One shaft carries each geared propeller of a toy quadcopter, at up to 6,000 rpm with 7 mN m and 0.52 N of lift, so 200,000 are needed a year. Measuring upward from the lower end of the gear's hub, the hub grips the shaft with a 1.93 mm bore up to 7.6 mm; a loose 0.3 mm washer follows, then two bronze bushes of 2.00 mm bore at 8.0 to 10.0 and 22.0 to 24.0 mm. The propeller's adapter, bored 1.76 mm, is pressed on from 24.2 mm and its blind end rests on the shaft's tip at 30.9 mm; the shaft goes in from below and must pull the gear up against the washer.

Lift pulls the shaft up through the gear, so I give it a head, 3.2 mm across and 0.7 mm high, that carries the hub from below. Heading wire makes this shape with little waste, which counts at 200,000 a year, and 23MnB4 can be hardened afterwards for the bushes.

The running length is 1.97 mm in diameter and leaves 0.03 mm of play in the bushes. Above them the shaft steps down to 1.8 mm. That end is knurled for the adapter, and the smaller size lets it pass through the bushes without scoring them.

Strength isn't the limit. In the thin end, 7 N mm gives 16 × 7 / (π × 1.8³) = 6 MPa of shear.

The tip is ground to length, 30.9 mm from the head, because the adapter rests on it and that sets the end play. A 0.4 mm taper at the tip starts the press fit.

CAD program (build123d, mm):

```python
"""Rotor shaft."""

from build123d import *

GEAR_HUB_LOW = -13.3
SHAFT_D, SHAFT_PLAY, SHAFT_TOP = 2, 0.03, 17.6
SHAFT_HEAD_D, SHAFT_HEAD_H = 3.2, 0.7
SHAFT_END_D = 1.8
ADAPTER_Z = 10.9
SHAFT_R, SHAFT_L, SHAFT_STEP = (SHAFT_D - SHAFT_PLAY) / 2, SHAFT_TOP - GEAR_HUB_LOW, ADAPTER_Z - GEAR_HUB_LOW
SHAFT_PROFILE = [(0, -SHAFT_HEAD_H), (SHAFT_HEAD_D / 2 - 0.25, -SHAFT_HEAD_H), (SHAFT_HEAD_D / 2, 0.25 - SHAFT_HEAD_H),
                 (SHAFT_HEAD_D / 2, 0), (SHAFT_R + 0.15, 0), (SHAFT_R, 0.15),
                 (SHAFT_R, SHAFT_STEP), (SHAFT_END_D / 2, SHAFT_STEP + 0.3), (SHAFT_END_D / 2, SHAFT_L - 0.4),
                 (SHAFT_END_D / 2 - 0.2, SHAFT_L), (0, SHAFT_L)]

with BuildPart() as shaft:
    with BuildSketch(Plane.XZ):
        Polygon(*SHAFT_PROFILE, align=None)
    revolve(axis=Axis.Z)

result = shaft.part
```
